- Middle piece of the coupling between a motor shaft and its encoder's spindle. It lets them be slightly off line but must not add backlash.
- Both ends are 15 across and face each other 2.2 apart. Each has a slot 3 wide and 3.6 deep right across it, the two at 90°. The first 0.8 of each slot's depth is a lead-in, flared at 30° a side.
- A bowed steel leaf, 0.25 thick and 2.4 wide, clips over the ends of each driving feature (13.4 between its legs), needs 0.55 of the slot's width, and presses with 5 N.
- Torque at the fastest start: 9 N mm. Up to 3,000 r/min.
- Up to about 105 °C, fitted blind.
- One per motor, 30,000 a year.

At 105 °C the slider must stay stiff and slide on metal, so I mould it in PPS with 40 % glass, in the grade with PTFE, and it is greased when fitted. Without these the glass would wear the slots.

A 1.6 mm disc leaves 0.3 at each face, so it floats between the two ends. A solid tongue on each side, set crosswise, is 2.45 thick, which leaves the leaf its 0.55. The leaf holds the tongue's flat side against one flank of the slot. The tongue is 13.6 long, so torque has to tip it about a point some 6.2 from the middle: 5 N × 6.2 = 31 N mm, over three times the 9 that a start needs.

Tongues are 3.4 high and cannot touch the slots' floors. Their last 0.8 tapers at 30 degrees to find the slot. The corners under the leaf have a 1 mm radius, so it slips over and seats.

The model, in CadQuery:

```python
"""Oldham slider. The Oldham coupling's middle piece: a solid tongue on each side, crosswise, with a tapered tip.
A steel leaf holds each tongue against one flank of its slot, up to 30 N mm; the fastest start asks for 9."""

import cadquery as cq

TAIL_D = 15
SLOT_W = 3
SLOT_LEAD = 0.8
SLOT_LEAD_ANGLE = 30
SLIDER_T = 1.6
TONGUE_L, TONGUE_H, TONGUE_T, TONGUE_R = 13.6, 3.4, 2.45, 1

TONGUE_BACK = TONGUE_T - SLOT_W / 2

front = -SLOT_W / 2
plan = (
    cq.Sketch()
    .push([(0, (front + TONGUE_BACK) / 2)])
    .rect(TONGUE_L, TONGUE_T)
    .reset()
    .vertices("<Y")
    .fillet(0.6)
    .reset()
    .vertices(">Y")
    .fillet(TONGUE_R)
    .reset()
)
tip = (
    cq.Workplane("XY", origin=(0, 0, TONGUE_H - SLOT_LEAD))
    .placeSketch(plan)
    .extrude(SLOT_LEAD, taper=SLOT_LEAD_ANGLE)
)
tongue = cq.Workplane("XY").placeSketch(plan).extrude(TONGUE_H - SLOT_LEAD).union(tip)

slider = (
    cq.Workplane("XY")
    .circle(TAIL_D / 2)
    .extrude(SLIDER_T)
    .union(tongue.rotate((0, 0, 0), (0, 0, 1), 90).translate((0, 0, SLIDER_T)))
    .union(tongue.rotate((0, 0, 0), (1, 0, 0), 180))
)

result = slider
```
